On the inside of a switch's cover, one bracket has to work two interlocks: it pushes a sprung lever when the cover shuts, and it carries a flat spring hook that keeps the cover shut while the switch is on. Take the datum midway between two pimples on the cover's inner face, each 4 across and 0.4 high, 8.5 apart in a level row: the lever, a level plate 2.5 thick at datum height, must be met 13 to the right and 35.3 behind the cover, and pushes back with an estimated 7 N. The hook's underside lies 8.5 above the datum, with 3 mm rivets 14 left and 5 right of it, 12.3 behind the cover, and is pulled straight backward, at a point 74 left of the datum, if someone tugs at the cover; the box's bottom wall is 12.5 below, and 2,000 a year are needed.

Both jobs lie behind the same spot on the cover, so one piece of 1.5 mm DC01, laser cut and bent, does both. A foot lies flat on the cover for spot welding. Two 4.2 mm holes drop over the pimples, so lever and hook are in place without a jig.

From the top of the foot a shelf folds back, level with the hook's underside. It reaches 21.3 mm behind the cover, 9 mm beyond the rivet centres. A tug at the cover pulls along the shelf, in the plane of the sheet, where it is stiff. A foot that ends just past the rivets, 20 mm left of the datum, is too short for it: the pull lies 54 mm beyond its left end and pries it off the cover. Turning about the foot's right end, a pull of 100 N puts 100 × 85 / 24 = 354 N on a weld 13 mm left of the datum. The shelf is about 5 mm above that weld's edge, so some 15 mm of foot bends at 354 × 5 / (15 × 1.5² / 6) = 315 MPa, and DC01 yields at 280 MPa at most. So foot and shelf run on to 85 mm left of the datum, with a weld 75 mm left of it, in line with the pull: that weld takes the 100 N almost alone, and the foot bends at 100 × 5 / (15 × 1.5² / 6) = 89 MPa.

From the right edge a leg folds back 35.3 mm to the lever. The lever pushes along it, straight into the cover, so the leg isn't bent. It is 15 mm high, so the 2.5 mm lever meets it even if the cover sags a little.

The leg ends 1.5 mm below the shelf, which keeps the two bends apart. The foot's lower edge clears the bottom wall by 3 mm. The catch is powder coated with the cover.

The model, in build123d:

```python
"""Cover catch. x runs to the right, y backward from the cover and z up; the datum between the pimples is at (65, -57.3, 12.5).
Its leg presses the interlock lever, and its shelf carries the hook."""

from build123d import *

COVER_T = 1.2
BOX_W = 204
FACE = 120
SHEET, SHEET_R = 1.5, 1.5  # thickness and inside bend radius, of the box and of this catch
RIM, WALL_Y = FACE - COVER_T, BOX_W / 2 - SHEET
DIMPLE_D = 4
DIMPLE_PITCH = 8.5
DIMPLE_X = 120
DIMPLE_Y = -88
RIVET_HOLE = 3.1
HUB_X = 55
LEVER_AT = (36, -24)
LEVER_ARM = (42, 2)
HOOK_Z = 21
SHELF_X, SHELF_Y, HOOK_RIVETS = -20, -36, [(51, -45), (70, -45)]  # foot and shelf start at SHELF_X, past the hook's pull at x = -9; a weld at x = -10 takes it
STANDOFF_L = 22
SEAT_WASHER_T = 1
SHELL_H = 40
HUB_Z = STANDOFF_L - SHEET + SEAT_WASHER_T + SHELL_H


def folded(points, t, radius):
    """The section of a sheet t thick, from its middle line and its inside radius (or one for each bend)."""
    with BuildSketch() as section:
        with BuildLine():
            FilletPolyline(points, radius=[r + t / 2 for r in radius] if isinstance(radius, list) else radius + t / 2)
        trace(line_width=t)
    return section.sketch


t, foot, shelf = SHEET, HUB_Z - RIM + SHEET / 2, HOOK_Z - SHEET / 2
leg, corner = LEVER_AT[0] + LEVER_ARM[0], SHEET / 2 + SHEET_R
with BuildPart() as catch:
    with BuildSketch(Plane.YZ.offset(SHELF_X)):
        add(folded([(foot, 3), (foot, shelf), (SHELF_Y, shelf)], t, SHEET_R))
    extrude(amount=leg - corner - SHELF_X)
    with Locations(*[(x, y, HOOK_Z) for x, y in HOOK_RIVETS]):
        Hole(RIVET_HOLE / 2)
    with BuildSketch(Plane.XY.offset(3)):
        add(folded([(leg - 10, foot), (leg, foot), (leg, LEVER_AT[1] + LEVER_ARM[1])], t, SHEET_R))
    extrude(amount=shelf - corner - 3)
    with BuildSketch(Plane.XZ.offset(-foot)), Locations((DIMPLE_X - HUB_X, DIMPLE_Y + WALL_Y)), GridLocations(DIMPLE_PITCH, 0, 2, 1):
        Circle(DIMPLE_D / 2 + 0.1)
    extrude(amount=t, both=True, mode=Mode.SUBTRACT)

result = catch.part
```
